Parcels in the load room must not slide into the electronics or on to the door's gas springs when the vehicle brakes. Design the wall that closes each end of the room: two a vehicle, 200 a year.

Heights are from the deck, widths from the vehicle's middle. At each side stands a 25 mm square post, centred at 379.5 mm, with M5 nuts in the face toward the load at 70, 200, 330 and 590 mm. A sill, 50 high, runs along the deck from 367 mm outward. At 392 mm, a 16 mm boss stands 13 proud of each post for a gas spring, which moves in front of the post; its tube reaches 25.5 ahead of the post, and its pins' heads 27.5. Three 15 mm square stiffeners, 690 long, will be glued across the back. Cooling air has to pass over the top, under roof ribs at 685.

The load is 150 kg sliding forward: take 1 kN. It is dry in there, but parcels scrape.

The posts' faces lie behind the gas springs, and the load must stay in front of them. So the wall is a hat section: its face stands 30 mm ahead of the posts, its sides fold back to them, and lips fold outward for the screws. At 25 mm, a parcel that hangs out over a sill would meet the heads of the springs' pins 2.5 mm before the wall; at 30 mm, it meets the wall 2.5 mm before them. Flat parcels must be laid down, as on edge against a door they could still slip past the face to a spring.

I use 1.5 mm 5052 aluminium, laser-cut and bent. It needs no paint that parcels could scrape off. Hands reach for parcels here, so its cut edges are broken by 0.3 mm on both faces before bending, while the sheet is flat; the program doesn't draw this. The folded sides stiffen the upright edges, and the glued stiffeners do the same across. The load presses the lips against the posts' rounded edges, which lie about halfway between the folded sides and the screws. So the 500 N on each side pulls as much on its four screws: 125 N each, which an M5 holds easily.

The face is 720 mm wide, which leaves the springs their room outside it. It starts 4 mm above the deck and ends at 605, with 80 mm left above for the air. The lips start 56 mm up, over the sill, and are cut back round each spring's boss.

The screw holes are 6.6 mm for M5, as posts on a welded frame don't stand exactly where they are drawn.

The part in FreeCAD (millimetres):

```python
"""Bulkhead."""

import FreeCAD as App
import Part
from FreeCAD import Vector
from math import acos, sin, tan

DECK_Z = 580
SIDES = (1, -1)  # right and left, or front and rear
SKIN_T = 2
WALL_Y = -485  # outside of the skin behind the rear posts
STRUT_Z = 972
BULKHEAD_T, BULKHEAD_X, BULKHEAD_Y, BULKHEAD_Z = 1.5, 360, 428, (584, 1185)  # the cooling air passes over their tops
BULKHEAD_SCREW_Z = (650, 780, 910, 1170)
FLAT_W = 50
RIB = 25
RIB_X = 379.5  # middle of the side frames
POST_Y = -WALL_Y - SKIN_T - RIB / 2
CLEAR = {3: 3.4, 4: 4.5, 5: 5.5, 6: 6.6, 8: 9, 10: 11}


def outline(points):
    """A polygon in the XZ plane as a face; a third number rounds its corner."""
    places = [Vector(p[0], 0, p[1]) for p in points]
    turns = []
    for k, p in enumerate(points):
        here = places[k]
        a = (places[k - 1] - here).normalize()
        b = (places[(k + 1) % len(places)] - here).normalize()
        r, half = sum(p[2:]), acos(max(a.dot(b), -1)) / 2
        if r:
            middle = here + (a + b).normalize() * (r / sin(half) - r)
            turns.append((here + a * (r / tan(half)), middle, here + b * (r / tan(half))))
        else:
            turns.append((here,))
    edges = []
    for a, b in zip(turns, turns[1:] + turns[:1]):
        if len(a) == 3:
            edges.append(Part.Arc(*a).toShape())
        edges.append(Part.LineSegment(a[-1], b[0]).toShape())
    return Part.Face(Part.Wire(edges))


def lip_corners(shape, x, ys):
    """The edges through the sheet of the lips, outside of x, at the heights ys."""
    return [e for e in shape.Edges
            if e.BoundBox.ZLength > BULKHEAD_T / 2
            and abs(e.CenterOfMass.x) > x
            and any(abs(e.CenterOfMass.y - y) < 0.01 for y in ys)]


def make_bulkhead():
    """A hat section that stands off the posts, ahead of the gas springs' pins. y = 0 is the deck, and z = 0 faces the load.
    Its cut edges are broken by 0.3 before bending, which isn't drawn."""
    t, (low, high) = BULKHEAD_T, (z - DECK_Z for z in BULKHEAD_Z)
    depth, tip = POST_Y - RIB / 2 - BULKHEAD_Y, RIB_X + 9
    foot = FLAT_W + 6
    boss = STRUT_Z - DECK_Z

    # the bends are t inside and 2 t outside
    side = [
        (BULKHEAD_X, 0, 2 * t),
        (BULKHEAD_X, t - depth, t),
        (tip, t - depth),
        (tip, -depth),
        (BULKHEAD_X - t, -depth, 2 * t),
        (BULKHEAD_X - t, -t, t),
    ]
    section = side + [(-p[0], *p[1:]) for p in reversed(side)]
    wall = outline(section).extrude(Vector(0, high - low, 0))
    wall.translate(Vector(0, low, 0))

    # the lips and their bends start at the foot
    wall = wall.cut(Part.makeBox(2 * tip + 20, foot, depth, Vector(-tip - 10, 0, t + t - 2 * depth)))

    # a notch in each lip clears the strut's boss
    notch_x = BULKHEAD_X + t + 6
    for s in SIDES:
        x = notch_x if s > 0 else -notch_x - 40
        wall = wall.cut(Part.makeBox(40, 32, 10, Vector(x, boss - 16, -depth - 5)))
    wall = wall.makeFillet(3, lip_corners(wall, notch_x - 1, (boss - 16, boss + 16)))
    wall = wall.makeFillet(4, lip_corners(wall, tip - 1, (foot, high)))

    screws = [Part.makeCylinder(CLEAR[6] / 2, 2 * depth, Vector(s * RIB_X, z - DECK_Z, -2 * depth))
              for s in SIDES for z in BULKHEAD_SCREW_Z]
    return wall.cut(screws)


result = make_bulkhead()
Part.show(result)
```
